- Two of these hold a laser scanner's shelf above a robot's base plate, so that the beam leaves through a slot in the front.
- The base plate is 6 mm thick. Its top is the datum.
- The shelf's underside must stand 136 mm above it. The shelf is a 3 mm sheet.
- The pillars stand 76 mm apart.
- An M5 × 12 countersunk screw comes up through the base plate, and an M5 × 12 button screw down through the shelf.
- Load: shelf and scanner, about 0.2 kg, with stops of up to about 2 m/s², when the empty robot's spring brakes make its tyres slide on a sealed floor.
- The fitter can reach the pillar's side with a spanner.
- 2,000 a year.

The load is tiny: 0.2 kg × 2 m/s² is 0.4 N sideways. Length and threads matter more than strength. The length of 136 mm sets the beam's height, and both pillars must match to keep it level, so the ends are faced on a lathe.

Hexagon bar, 12 mm across flats, gives the spanner a grip while the screws are tightened and needs no work on its sides. Round an M5 thread it leaves 3.5 mm of wall. Aluminium 6061-T6 machines quickly and needs no coating indoors.

Each end is tapped 12 mm deep, and drilled 2.4 mm deeper for the tap's lead. The lower screw reaches 6 mm in and the upper one 9 mm, so neither bottoms before it clamps.

The part in CadQuery (millimetres):

```python
"""Scanner pillar."""

import math

import cadquery as cq

CLEARANCE = 25  # floor to base plate
BASE_T = 6
FLOOR = CLEARANCE + BASE_T  # the base plate's upper face
PILLAR_AF = 12
PILLAR_TAP = 12
SHELF_Z = 167
PITCH = {3: 0.5, 4: 0.7, 5: 0.8, 6: 1, 8: 1.25, 10: 1.5, 12: 1, 14: 1.5}


def tap_drill(size):
    return round(size - PITCH[size] + 0.01, 1)


def blind_tap(size, depth):
    """Tapped holes, drilled three pitches deeper than their thread."""
    thread = cq.Workplane("XY").circle(size / 2).extrude(depth)
    drill = cq.Workplane("XY").circle(tap_drill(size) / 2).extrude(depth + 3 * PITCH[size])
    return thread.union(drill)


SHELF_PILLAR_L = SHELF_Z - FLOOR


def hexagon_bar(length):
    return cq.Workplane("XY").polygon(6, PILLAR_AF / math.cos(math.pi / 6)).extrude(length)


length = SHELF_PILLAR_L

tap = blind_tap(5, PILLAR_TAP)
post = (
    hexagon_bar(length)
    .cut(tap)
    .cut(tap.mirror("XY").translate((0, 0, length)))
)

result = post
```
